- Keeps a ball screw's return tube down in its pocket on top of a slider.
- Datum: the pocket's floor. The tube is 4 mm outside and lies on the floor.
- Two M2 threads in the floor, 4.2 deep, 8.3 mm from the tube's centreline on opposite sides, in a line square to it.
- The pocket is 21 × 20 with 3 mm corners, and that line runs 38° off its 20 mm direction. A cover passes 8 mm above the floor.
- Balls strike the tube with up to about 7 N at 3,000 rpm. It mustn't rattle or lift.
- Oily, indoors; 1,500 a year.

The tube needs a steady downward grip more than strength, so the clamp is a springy strap of 0.6 mm stainless 304, laser-cut and then formed.

It goes over the tube in a 2 mm inside radius, comes down at 60° on both sides and ends in flat feet with 2.4 mm holes for the M2 screws. The arch is formed 0.2 mm lower than the tube. The screws pull the feet down by that much, and the strap stays sprung against the tube, so the balls' blows don't loosen it.

At 5 wide with round ends, and 21.6 long, it fits the pocket on the slant. Drawn down, its top is 4.6 above the floor, 3.4 below the cover. A solid block over the tube would need close tolerances to press at all.

CAD program (CadQuery, mm):

```python
"""Tube clamp."""

from math import cos, radians, tan
import cadquery as cq

CLEAR = {2: 2.4, 2.5: 2.9, 3: 3.4, 4: 4.5}
TUBE_D = 4
CLAMP_T = 0.6
CLAMP_W = 5
CLAMP_HOLE = 8.3
CLAMP_SLOPE = 60
CLAMP_NIP = 0.2  # the strap is formed so much lower than the tube, and its screws draw it down

CLAMP_CREST = TUBE_D / 2 - CLAMP_NIP + (TUBE_D + CLAMP_T) / 2 / cos(radians(CLAMP_SLOPE))  # where the middle lines of the two slopes meet
CLAMP_END = CLAMP_HOLE + CLAMP_W / 2

# the sharp corners of the strap's lower and upper sides
rise = CLAMP_T / 2 / cos(radians(CLAMP_SLOPE))
low_crest = CLAMP_CREST - rise
top_crest = CLAMP_CREST + rise
low_foot = low_crest / tan(radians(CLAMP_SLOPE))
top_foot = (top_crest - CLAMP_T) / tan(radians(CLAMP_SLOPE))

# (x, z, radius) of each bend
bends = [
    (-low_foot, 0, 2 * CLAMP_T),
    (0, low_crest, TUBE_D / 2),
    (low_foot, 0, 2 * CLAMP_T),
    (top_foot, CLAMP_T, CLAMP_T),
    (0, top_crest, TUBE_D / 2 + CLAMP_T),
    (-top_foot, CLAMP_T, CLAMP_T),
]

clamp = (
    cq.Workplane("XZ")
    .polyline([
        (-CLAMP_END, 0), (-low_foot, 0), (0, low_crest), (low_foot, 0), (CLAMP_END, 0),
        (CLAMP_END, CLAMP_T), (top_foot, CLAMP_T), (0, top_crest), (-top_foot, CLAMP_T), (-CLAMP_END, CLAMP_T),
    ])
    .close()
    .extrude(CLAMP_W / 2, both=True)
)
for x, z, r in bends:
    clamp = clamp.edges("|Y").edges(cq.selectors.NearestToPointSelector((x, 0, z))).fillet(r)

outline = (
    cq.Workplane("XY")
    .slot2D(2 * CLAMP_END, CLAMP_W)
    .pushPoints([(-CLAMP_HOLE, 0), (CLAMP_HOLE, 0)])
    .circle(CLEAR[2] / 2)
    .extrude(CLAMP_CREST)
)

result = clamp.intersect(outline)
```
